The rider of a stand-on cleaning machine steers with a butterfly-shaped wheel and drives with two thumb buttons in it. Datum: the hub's flat top face and its axis; x across, y toward the rider.

- The wheel sits on this face, 138 mm in diameter, with four M5 threads at x ±36, y ±38. A thin cover plate goes on top, under the same screws.
- Three M5 screw heads, 5 mm high, stand on the hub at a 16 mm radius and must stay clear.
- Hands grip about 145 mm from the axis, in gloves.
- The buttons sit at x ±88, y -93. Each has an 11.8 mm barrel and a 16 mm rim that takes the thumb's push, and is potted in.
- A 3 mm cable runs from the axis to each button, out of sight.
- Pull at the rim: 300 N.
- Sun, rain, cleaning agents. 150 a year.

At 150 a year a printed wheel needs no mould, and ASA stands sun and weather. Printing decides the shape: the whole underside is one plane, so the wheel lies flat on the bed and also on the hub.

The rim is a closed, rounded band, 28 mm wide and about as high, which fills a gloved hand. A 20 mm web joins it to the middle through spokes about 20 mm wide. A 300 N pull, 81 mm from the spokes' root and shared by the two side spokes, gives about 12 Nm in each and 9 MPa if they were solid. A print is weaker than that, so it needs a pull test.

A 46 mm well clears the three screw heads and lets the cables out. Grooves 4 mm wide and 4 mm deep lead them to the buttons along the underside. The hub closes only their inner part: over the last 60 mm or so they are open below, and a 3 mm cable lying loose there would drop out, where gloved fingers can catch it. So once the cables are laid, that stretch is filled with neutral-cure silicone, wiped flush with the underside. At 2 to 3 mm a day, its 4 mm take about two days to cure. Each button hole is 12 mm, with a wider seat near the top, so the rim, and not the glue, takes the thumb's push.

The model, in CadQuery:

```python
"""Hand wheel. The hub's top face lies at z = 62, and x points to the rider's left."""

import math
import cadquery as cq


def on_arc(a, corner, b, t):
    """The point at t on the arc from a to b that rounds the corner."""
    turn = (corner - a).normalized().dot((b - corner).normalized())
    shares = ((1 - t) ** 2, 2 * t * (1 - t) * math.sqrt((1 + turn) / 2), t * t)
    return (a * shares[0] + corner * shares[1] + b * shares[2]) * (1 / sum(shares))


def straight(a, b, reach_a, reach_b):
    """The part of the edge a-b between the blends at its ends. A short straight always stays between them."""
    length = (b - a).Length
    parts = [reach_a / length, reach_b / length]
    if sum(parts) > 0.94:
        small = min(*parts, 0.47)
        parts = [small, 0.94 - small] if parts[0] < parts[1] else [0.94 - small, small]
    return a + (b - a) * parts[0], b + (a - b) * parts[1]


def poles(points):
    """The poles of the cubic through four evenly spaced points."""
    inner = lambda a, b, c, d: (a * -5 + b * 18 - c * 9 + d * 2) * (1 / 6)
    return [points[0], inner(*points), inner(*points[::-1]), points[3]]


def rounding(a, corner, b):
    """The cubic edge from a to b that rounds the corner."""
    return cq.Edge.makeBezier(poles([on_arc(a, corner, b, t) for t in (0, 1 / 3, 2 / 3, 1)]))


def flipped(points):
    return [(-p[0], *p[1:]) for p in points]


CLEAR = {3: 3.4, 4: 4.5, 5: 5.5, 6: 6.6, 8: 9}  # clearance holes for metric screws


def corners(x, y):
    return [(x, y), (-x, y), (-x, -y), (x, -y)]


def mirrored(points):
    """Points on the left, and then their images on the right."""
    return list(points) + flipped(points)[::-1]


def corner_arc(a, corner, b, radius):
    """Start, middle and end of the arc that rounds a corner."""
    back, ahead = (a - corner).normalized(), (b - corner).normalized()
    half = back.getAngle(ahead) / 2
    reach = radius / math.tan(half)
    return corner + back * reach, corner + (back + ahead).normalized() * (radius / math.sin(half) - radius), corner + ahead * reach


WHEEL_Z = 62
WHEEL_WEB = 20
WHEEL_SCREWS = corners(36, 38)
WHEEL_RIM_LINE = [(0, -62, 70), (92, -106, 38), (140, -50, 50), (145, 30, 60), (104, 104, 42), (0, 72, 70)]  # x, y, blend
WHEEL_GRIP, WHEEL_WELL, CABLE_GROOVE = 28, 46, 4
GRIP_BLEND, GRIP_FOOT = 13, 4
THUMB_BUTTONS, BUTTON_Z, BUTTON_HOLE, BUTTON_RIM = mirrored([(88, -93)]), WHEEL_Z + 26, 12, 16  # the left one drives forward, the right one back
BUTTON_WAY = [(0, 0), (20, -58), (62, -89), THUMB_BUTTONS[0]]  # a groove under the wheel; past the hub, the cable is bedded in silicone


def grip_section(outer, inner):
    """The upright section of the grip between a point on its outer side and one on its inner side."""
    low, high = WHEEL_Z + 0.5 - GRIP_FOOT, WHEEL_Z + 0.5 + WHEEL_GRIP
    ring = [cq.Vector(p.x, p.y, z) for p, z in ((outer, low), (outer, high), (inner, high), (inner, low))]
    sides = []
    for j, (a, b) in enumerate(zip(ring, ring[1:] + ring[:1])):
        share = GRIP_BLEND / (WHEEL_GRIP if j % 2 else WHEEL_GRIP + GRIP_FOOT)
        sides.append((a + (b - a) * share, b + (a - b) * share))
    edges = []
    for j, side in enumerate(sides):
        edges += [rounding(sides[j - 1][1], ring[j], side[0]), cq.Edge.makeLine(*side)]
    return cq.Wire.assembleEdges(edges)


def sewn(faces, shrink=1000):
    """The solid inside the faces. They are sewn at a small scale, which closes gaps of up to a micron."""
    shell = cq.Shell.makeShell([face.scale(1 / shrink) for face in faces])
    return cq.Solid.makeSolid(shell.scale(shrink))


def wheel_rim():
    line, rings = WHEEL_RIM_LINE + flipped(WHEEL_RIM_LINE[1:-1])[::-1], []
    for before, (x, y, blend), after in zip(line[-1:] + line, line, line[1:] + line[:1]):
        coming = cq.Vector(x - before[0], y - before[1]).normalized()
        going = cq.Vector(after[0] - x, after[1] - y).normalized()
        along = coming + going
        out = along.cross(cq.Vector(0, 0, 1)) * (WHEEL_GRIP / along.Length ** 2)
        reach = blend / (along.Length / 2) if blend < 50 else blend
        rings.append((reach, (cq.Vector(x, y) + out, cq.Vector(x, y) - out)))

    straights = []
    for (reach_a, ring_a), (reach_b, ring_b) in zip(rings, rings[1:] + rings[:1]):
        straights.append([straight(a, b, reach_a, reach_b) for a, b in zip(ring_a, ring_b)])

    pieces = []
    for i, (_, ring) in enumerate(rings):
        outer, inner = straights[i]
        pieces.append(cq.Solid.makeLoft([grip_section(outer[k], inner[k]) for k in (0, 1)], True))
        bends = [rounding(a[1], corner, b[0]) for a, corner, b in zip(straights[i - 1], ring, straights[i])]
        sections = [grip_section(*[bend.positionAt(k / 8, mode="parameter") for bend in bends]) for k in range(9)]
        pieces.append(cq.Solid.makeLoft(sections))

    # the skin alone, without the eight-sided ends of the pieces
    return sewn([face for piece in pieces for face in piece.Faces() if len(face.Edges()) == 4])


def upright_rods(diameter, points, z0, z1):
    return cq.Workplane("XY", origin=(0, 0, z0)).pushPoints(points).circle(diameter / 2).extrude(z1 - z0)


def cable_groove():
    start, first, second, end = [cq.Vector(*p) for p in BUTTON_WAY]
    arcs = [corner_arc(start, first, second, 20), corner_arc(first, second, end, 20)]
    path = cq.Workplane("XY", origin=(0, 0, WHEEL_Z - 1)).moveTo(start.x, start.y)
    for a, middle, b in arcs:
        path = path.lineTo(a.x, a.y).threePointArc((middle.x, middle.y), (b.x, b.y))
    path = path.lineTo(end.x, end.y)
    way = first - start
    across = cq.Plane(origin=(start.x, start.y, WHEEL_Z - 1), xDir=(-way.y, way.x, 0), normal=(way.x, way.y, 0))
    return cq.Workplane(across).rect(CABLE_GROOVE, 2 * (CABLE_GROOVE + 1)).sweep(path).clean()


spokes = [(70, -92), (60, -46, 14), (64, -26, 5), (136, -46), (139, -28), (66, -6, 5), (66, 8, 5), (138, 30), (131, 48), (64, 28, 5), (58, 52, 14), (68, 91)]


def spoke_corners(radius):
    places = [p[:2] for p in spokes if p[2:] == (radius,)]
    return lambda e: (abs(round(e.Center().x)), round(e.Center().y)) in places


hub_line = [(0, -68), *spokes, (0, 78), *flipped(spokes)[::-1]]
wheel = (
    cq.Workplane("XY", origin=(0, 0, WHEEL_Z + WHEEL_WEB - WHEEL_GRIP))
    .polyline([p[:2] for p in hub_line])
    .close()
    .extrude(WHEEL_GRIP)
)
wheel = wheel.edges("|Z").filter(spoke_corners(14)).fillet(14)
wheel = wheel.edges("|Z").filter(spoke_corners(5)).fillet(5)
wheel = wheel.cut(upright_rods(CLEAR[5], WHEEL_SCREWS, 0, WHEEL_Z + WHEEL_WEB + 1))
wheel = wheel.union(cq.Workplane(obj=wheel_rim()), clean=False)

# flat below
below = cq.Workplane("XY", origin=(0, 0, WHEEL_Z - 20)).box(400, 300, 20, centered=(True, True, False))
wheel = wheel.cut(below, clean=False)

groove = cable_groove()
wheel = wheel.cut(groove, clean=False).cut(groove.mirror("YZ"), clean=False)

wheel = wheel.cut(upright_rods(WHEEL_WELL, [(0, 0)], WHEEL_Z - 1, WHEEL_Z + WHEEL_WEB + 4), clean=False)
wheel = wheel.cut(upright_rods(BUTTON_HOLE, THUMB_BUTTONS, WHEEL_Z - 1, BUTTON_Z + 4), clean=False)
wheel = wheel.cut(upright_rods(BUTTON_RIM + 0.4, THUMB_BUTTONS, BUTTON_Z, WHEEL_Z + WHEEL_GRIP + 4), clean=False)

result = wheel
```
